- Job: the frame inside a prosthetic palm, between wrist plate and fingers.
- Datum: centre of the wrist plate's top; x to the thumb, y to the palm, z to the fingertips.
- Wrist plate: M2.5 screws from below at (-11.6,-6.6), (-4.6,9.6), (1.2,9.6); 2 mm dowels, 3 mm proud, at (-7.5,-7), (-1.7,8).
- Four finger drives: feet 11 mm wide, which end 6 mm below their screws, turn 3° each way (the last 1.2° inward) on 5 mm countersunk shoulder screws from the palm, seated at (23.4,1.6,51.7), (5.6,0.6,54), (-12.2,1.5,50.8), (-28,4.7,44.7). Toward the fingertips the drives lean from z by 1.9° to the thumb, then by 0.5°, 3.1° and 5.5° away from it. Toward the palm the screws lean from y by 2.5°, 0°, 2.5° and 4°, to the middle finger's side. Their 10 mm motors lie 9.1 mm behind the seats.
- Thumb spindle: 5.5 mm bush at (16,4), upward from z=22. Its 10 mm motor crosses at z=5.1 from (0,-1) to (-25,4.5). Its gear case, 10.2 mm high, stands on the plate round the spindle, with its near corners at (-0.9,-5.9) and (1.2,4.1).
- Circuit board: underside y=-11.5, M2 screws at x,z (-19,2.8), (20.5,14.9).
- Covers: M2 screws at x,z (-3.6,46.5), (14.4,46), (14.4,33.5) from the back; (-12.2,30.5), (-12.5,38.5), (14.4,52) from the palm.
- Load: 200 N toward the fingertips, shared by the four fingers; 3.5 N m per drive.
- 200 yearly.

Four finger seats, a spindle bearing and a board have to keep their places relative to one wrist plate. I mill them from a single block of 7075 aluminium, which avoids joints between them, and anodise it.

Two legs stand astride the thumb's motor and take the screws and dowels. A side arm holds the far board screw. A shelf carries the spindle's bush in a bore 4 mm deep. Above it, the deck for the fingers is 5.8 mm deep behind the three longer ones, and lies further toward the palm for the little finger, whose seat is 3 to 4 mm further out.

Each foot sits in a channel with about 3 to 4 mm of metal left at its screw. At the little finger's outer edge it is thinner, because the deck is cut back there for the covers. The channel's narrow end stops the sideways swing, so that needs no extra piece. The deck's back face stays clear of the motors.

Corners in the outline and the deep pockets have a radius of about 2.6 mm, so a 5 mm cutter can reach them. The finger channels have 1.6 mm.

The model, in build123d:

```python
"""Chassis. Two legs astride the thumb spindle's motor, an arm for the board, a shelf for the spindle's upper bush, and a deck for the four fingers.

x and y are the brief's; z starts 42.5 mm below the brief's datum, so the wrist plate's top is at PLATE_TOP.
"""

import math
from build123d import *

PITCH = {1.6: 0.35, 2: 0.4, 2.5: 0.45, 3: 0.5}  # ISO coarse threads
PIN_SLIP = 2.03
FINGERS = {"index": ((24, 0.6, 112.2), 1.9, -2.5, "medium"), "middle": ((5.4, -0.4, 114.5), -0.5, 0, "long"),
           "ring": ((-13.2, 0.5, 111.3), -3.1, 2.5, "medium"), "little": ((-29.8, 3.8, 105.1), -5.5, 4, "short")}
SPLAYS = {"index": (-3, 3), "middle": (-3, 3), "ring": (-3, 3), "little": (-3, 1.2)}
HOUSING_HALF = 5.5
FOOT_END = -24
FOOT_UNDER = 1
SPLAY_AT = -18
SPLAY_HOLE = 5
SPLAY_SINK = 1.75
ROTATOR_AT = (16, 4)
DOWEL_DEEP = 3.6
WRIST_BUSH = (4, 5.5, 4, 9.5, 0.75)
PLATE_TOP = 42.5
WEB_Y, SHELF_Z, SHELF_Y, DECK_Y, LITTLE_DECK_Y = (-9.3, -6.8), (64.5, 69.3), 9.3, (-1.2, 4.6), (2.6, 7.9)
COLUMN_X, ARM_Z, LEG_X, LEG_Y, LEG_TOP, RIB_Y = (-15, 4), (53.2, 59.3), -7.4, 12.3, 54, 4.6
CHASSIS = ((-22, PLATE_TOP), (COLUMN_X[1], PLATE_TOP), (COLUMN_X[1], ARM_Z[0]), (23.2, ARM_Z[0]), (23.2, ARM_Z[1]), (COLUMN_X[1], ARM_Z[1]), (COLUMN_X[1], SHELF_Z[0]), (21.5, SHELF_Z[0]),
           (21.5, 82), (30.7, 85), (30.7, 95), (28, 98.9), (12, 100), (2, 100.3), (-8, 98.5), (-22, 93.3), (-32, 89.7), (-34.7, 85), (-34.2, 79), (-22, 74), (COLUMN_X[0], 66), (COLUMN_X[0], 49), (-22, 49))
CHASSIS_BLENDS = ((4, 53.2), (4, 59.3), (4, 64.5), (21.5, 82), (-22, 74), (-15, 66), (-15, 49))
CHASSIS_WINDOWS = (((7, 72.6), (8, 6.6)), ((-4.5, 77), (7, 10)))  # the first passes the thumb's plug
ROTATOR_ROOM = ((-24, -1.2), (-2, -5.9), (-2, -12), (10, -12), (10, 11.7), (0.9, 4.4), (-24, 9.7))  # x, y: between the chassis' two legs
DECK_STEP, DECK_LIP = -21.8, -18.5
PLUG_REBATE_X, PLUG_REBATE_Y, PLUG_REBATE_Z = 18, -8.2, 57  # 1 mm over the plugs under the main board
DECK_REBATE_Y, DECK_REBATE = 6, ((-40, 70), (-32.4, 70), (-32.4, 89), (-14, 95.9), (-14, 100), (-40, 100))  # x, z: clears the covers
CHASSIS_TAP = 5.7
SPINDLE_SEAT_DEEP = 4
CHASSIS_SCREWS, CHASSIS_DOWELS = ((-11.6, -6.6), (-4.6, 9.6), (1.2, 9.6)), ((-7.5, -7), (-1.7, 8))
BACK_SCREWS = ((-3.6, 89), (14.4, 88.5), (14.4, 76))
PALM_SCREWS = ((-12.2, 73), (-12.5, 81), (14.4, 94.5))
BOARD_Y = -11.5
BOARD_SCREWS = ((-19, 45.3), (20.5, 57.4))
BOARD_BOSS_D = 4.4


def bore(d, depth):
    """A flat-bottomed hole down from each current location."""
    Cylinder(d / 2, depth, align=(Align.CENTER, Align.CENTER, Align.MAX), mode=Mode.SUBTRACT)


def drill_depth(d, depth):
    return depth + 1.5 * PITCH[d] + 0.1


def tapped(d, depth):
    bore(d, depth)
    bore(d - PITCH[d], drill_depth(d, depth))


def sunk(d, head, above=0):
    """A 90 degree seat for a countersunk head, and room for the head above it."""
    Cone(d / 2, head / 2, (head - d) / 2, align=(Align.CENTER, Align.CENTER, Align.MAX), mode=Mode.SUBTRACT)
    if above:
        Cylinder(head / 2, above, align=(Align.CENTER, Align.CENTER, Align.MIN), mode=Mode.SUBTRACT)


def block(x, y, z, mode=Mode.ADD):
    add(Solid.make_box(x[1] - x[0], y[1] - y[0], z[1] - z[0], Plane((x[0], y[0], z[0]))), mode=mode)


def facing(at, way):
    """A place whose z points that way."""
    return Plane(at, z_dir=way).location


def on_back(x, y, z):
    return facing((x, y, z), (0, -1, 0))


def on_palm(x, y, z):
    return facing((x, y, z), (0, 1, 0))


def knuckle_place(finger):
    at, fan, roll, size = FINGERS[finger]
    return Pos(*at) * Rot(0, 0, -roll) * Rot(0, fan, 0)


def pocket(x, z, y, radius=2.6):
    """A milled pocket between two depths."""
    with BuildSketch(Plane.XZ.offset(-y[0])) as outline:
        with Locations(((x[0] + x[1]) / 2, (z[0] + z[1]) / 2)):
            RectangleRounded(x[1] - x[0], z[1] - z[0], radius)
    extrude(outline.sketch, amount=y[0] - y[1], mode=Mode.SUBTRACT)


def channel_outline(finger):
    """The seat of a knuckle housing's foot; its narrow end stops the splay."""
    right, left = ((FOOT_END - SPLAY_AT) * math.sin(math.radians(angle)) for angle in SPLAYS[finger])
    with BuildSketch() as outline:
        with Locations(((left + right) / 2, FOOT_END - 1.9)):
            RectangleRounded(2 * HOUSING_HALF + right - left, 12, 1.6, align=(Align.CENTER, Align.MIN))
        with Locations((0, SPLAY_AT - 1)):
            RectangleRounded(2 * HOUSING_HALF + 1.2, 16, 1.6, align=(Align.CENTER, Align.MIN))
    return outline.sketch


far = 45
with BuildPart() as chassis:
    with BuildSketch(Plane.XZ.offset(-BOARD_Y)):
        Polygon(*CHASSIS, align=None)
        fillet([v for v in vertices() if (round(v.X, 1), round(v.Y, 1)) in CHASSIS_BLENDS], 2.55)
    extrude(amount=BOARD_Y - LEG_Y)
    block((-far, far), (-20, WEB_Y[0]), (0, 120), Mode.SUBTRACT)
    with Locations(*(on_back(x, BOARD_Y, z) for x, z in BOARD_SCREWS)):
        Cylinder(BOARD_BOSS_D / 2, WEB_Y[0] - BOARD_Y, align=(Align.CENTER, Align.CENTER, Align.MAX))
    # from the back: room for the motors and their ribbons
    block((-far, far), (-20, DECK_Y[0]), (ARM_Z[1], 120), Mode.SUBTRACT)
    block((-far, DECK_STEP), (-20, LITTLE_DECK_Y[0]), (SHELF_Z[1], 120), Mode.SUBTRACT)
    pocket((-far, PLUG_REBATE_X), (PLUG_REBATE_Z, SHELF_Z[0]), (-20, PLUG_REBATE_Y))
    # from the palm: room for the shell, the thumb and the supply's lead
    block((-far, far), (SHELF_Y, 20), (LEG_TOP, 120), Mode.SUBTRACT)
    block((-far, far), (LITTLE_DECK_Y[1], 20), (SHELF_Z[1], 120), Mode.SUBTRACT)
    with BuildSketch(Plane.XZ.offset(-DECK_REBATE_Y)):
        Polygon(*DECK_REBATE, align=None)
    extrude(amount=-10, mode=Mode.SUBTRACT)
    pocket((DECK_LIP, far), (SHELF_Z[1], 120), (DECK_Y[1], 20))
    pocket((-far, LEG_X), (30, SHELF_Z[1] + 3), (RIB_Y, 20))
    block((-far, COLUMN_X[0]), (WEB_Y[1], 20), (0, ARM_Z[1]), Mode.SUBTRACT)
    block((COLUMN_X[1], far), (WEB_Y[1], 20), (0, SHELF_Z[0] - 2.55), Mode.SUBTRACT)
    for (x, z), (wide, high) in CHASSIS_WINDOWS:
        pocket((x - wide / 2, x + wide / 2), (z - high / 2, z + high / 2), (-20, 20))
    with BuildSketch(Plane.XY.offset(PLATE_TOP)):
        Polygon(*ROTATOR_ROOM, align=None)
    extrude(amount=ARM_Z[0] - PLATE_TOP, mode=Mode.SUBTRACT)
    with Locations(*(on_back(x, BOARD_Y, z) for x, z in BOARD_SCREWS), *(on_back(x, DECK_Y[0], z) for x, z in BACK_SCREWS + PALM_SCREWS)):
        bore(2, 6)
    with Locations(*(facing((x, y, PLATE_TOP), (0, 0, -1)) for x, y in CHASSIS_SCREWS)):
        tapped(2.5, CHASSIS_TAP)
    with Locations(*(facing((x, y, PLATE_TOP), (0, 0, -1)) for x, y in CHASSIS_DOWELS)):
        bore(PIN_SLIP, DOWEL_DEEP)
    with Locations(facing((*ROTATOR_AT, SHELF_Z[0]), (0, 0, -1))):
        bore(WRIST_BUSH[1], SPINDLE_SEAT_DEEP)
    for finger in FINGERS:
        place = knuckle_place(finger)
        extrude(place * Plane.XZ.offset(-FOOT_UNDER).location * channel_outline(finger), amount=5, mode=Mode.SUBTRACT)
        with Locations(place * on_palm(0, FOOT_UNDER + SPLAY_SINK + 3, SPLAY_AT)):
            bore(SPLAY_HOLE, 6)
            sunk(SPLAY_HOLE, SPLAY_HOLE + 6)

result = chassis.part
```
